Design the structural box under a servo cylinder: it encloses the belt drive and passes the cylinder's load to the hinge foot. Origin: the screw's axis, on the box's underside; x points to the motor.

A 12 mm plate closes the top at z = 45. It spans x = -42 to 124 and y = ±44, and must be located exactly. Two pulleys with 44 mm flanges turn at x = 0 and x = 85, the second adjustable by 1.5 mm each way. The screw's tail reaches down to z = 15. Four loose M5 nuts, 8 mm across flats, lie in slots of the plate's underside at (85 ±24.75, ±24.75) and mustn't drop out.

From the foot below come four M6 screws at (±20, ±34), reaching 12 mm in, and two 5 mm dowels at (±20, 0), standing 5 mm proud.

Load: 1.1 kN along z and a moment of 210 N m about x. Dusty rooms, 300 a year.

The moment about x has to pass from the plate to the foot screws at y = ±34, so the material belongs in the long side walls. I mill the box from 6061 plate in two set-ups, 166 x 88 x 45 mm, matching the plate above.

The pocket is 141 x 47 mm. That clears the pulley flanges by 1.5 mm a side and leaves walls 20.5 mm thick. The foot's M6 threads, 14 mm deep, run up into these walls. The walls also reach under the four loose nuts and keep them in their slots. The pocket's floor is 10 mm thick, 5 mm below the screw's tail, and still covers the foot's dowel holes.

Six M5 screws pass up through the walls at y = ±36 into the plate, with their heads sunk in the underside. Two dowels on opposite sides, at x = 45 and 75, locate the plate. Large 16 mm pocket corners allow a stout cutter.

The model, in CadQuery:

```python
"""Belt housing."""

from math import radians, tan
import cadquery as cq

PITCH = {2.5: 0.45, 3: 0.5, 4: 0.7, 5: 0.8, 6: 1, 8: 1.25, 12: 1.75}
CLEAR = {3: 3.4, 4: 4.5, 5: 5.5, 6: 6.6}
COUNTERBORE = {5: (9.5, 5.5), 6: (11, 6.5)}  # diameter, depth
EDGE = 0.5  # lead-in chamfer
DOWEL_D, DOWEL_L, DOWEL_HOLE = 5, 12, 7
FOOT_SCREWS = [(x, y) for x in (-20, 20) for y in (-34, 34)]
FOOT_DOWELS = [(-20, 0), (20, 0)]
HOUSING_IN, HOUSING_L, HOUSING_W, HOUSING_H, HOUSING_CORNER = 42, 166, 88, 45, 2
HOUSING_X = HOUSING_L / 2 - HOUSING_IN
POCKET_L, POCKET_W, POCKET_FLOOR, POCKET_CORNER = 141, 47, 10, 16  # its walls keep the motor's nuts in their slots
HOUSING_SCREWS = [(x, y) for x in (-34, 34, 113) for y in (-36, 36)]
HOUSING_DOWELS = [(45, -36), (75, 36)]
MOTOR_X = 85


def holes(places, z, steps, down=False, lead_in=0):
    """Stepped blind holes of (diameter, depth) into the face at z, which looks up, or down; they end in the drill's cone."""
    corners, depth = [(0, 0)], 0
    if lead_in:
        corners.append((steps[0][0] / 2 + lead_in, 0))
        depth = lead_in
    for d, end in steps:
        corners += [(d / 2, -depth), (d / 2, -end)]
        depth = end
    corners.append((0, -depth - steps[-1][0] / 2 * tan(radians(20))))
    if down:
        corners = [(r, -h) for r, h in corners]
    tool = cq.Workplane("XZ").polyline(corners).close().revolve(360, (0, 0, 0), (0, 1, 0)).val()
    return cq.Workplane("XY", origin=(0, 0, z)).pushPoints(places).eachpoint(lambda loc: tool.moved(loc))


def tapped(places, z, d, depth, down=False):
    """Blind tapped holes, drilled three pitches deeper."""
    return holes(places, z, [(d, depth), (round(d - PITCH[d], 1), depth + 3 * PITCH[d])], down)


def dowel_holes(places, z, depth, down=False):
    return holes(places, z, [(DOWEL_D, depth), (DOWEL_D - 0.2, depth + 1.5)], down, lead_in=EDGE)


pocket = (
    cq.Workplane("XY", origin=(MOTOR_X / 2, 0, POCKET_FLOOR))
    .rect(POCKET_L, POCKET_W)
    .extrude(HOUSING_H)
    .edges("|Z")
    .fillet(POCKET_CORNER)
)

housing = (
    cq.Workplane("XY")
    .center(HOUSING_X, 0)
    .rect(HOUSING_L, HOUSING_W)
    .extrude(HOUSING_H)
    .edges("|Z")
    .fillet(HOUSING_CORNER)
    .edges("not |Z")
    .chamfer(EDGE)
    .cut(pocket)
    .faces("<Z")
    .workplane(origin=(0, 0, 0))
    .pushPoints(HOUSING_SCREWS)
    .cboreHole(CLEAR[5], *COUNTERBORE[5])
    .cut(tapped(FOOT_SCREWS, 0, 6, 14, down=True))
    .cut(dowel_holes(FOOT_DOWELS, 0, DOWEL_L / 2, down=True))
    .cut(dowel_holes(HOUSING_DOWELS, HOUSING_H, DOWEL_HOLE))
)

result = housing
```
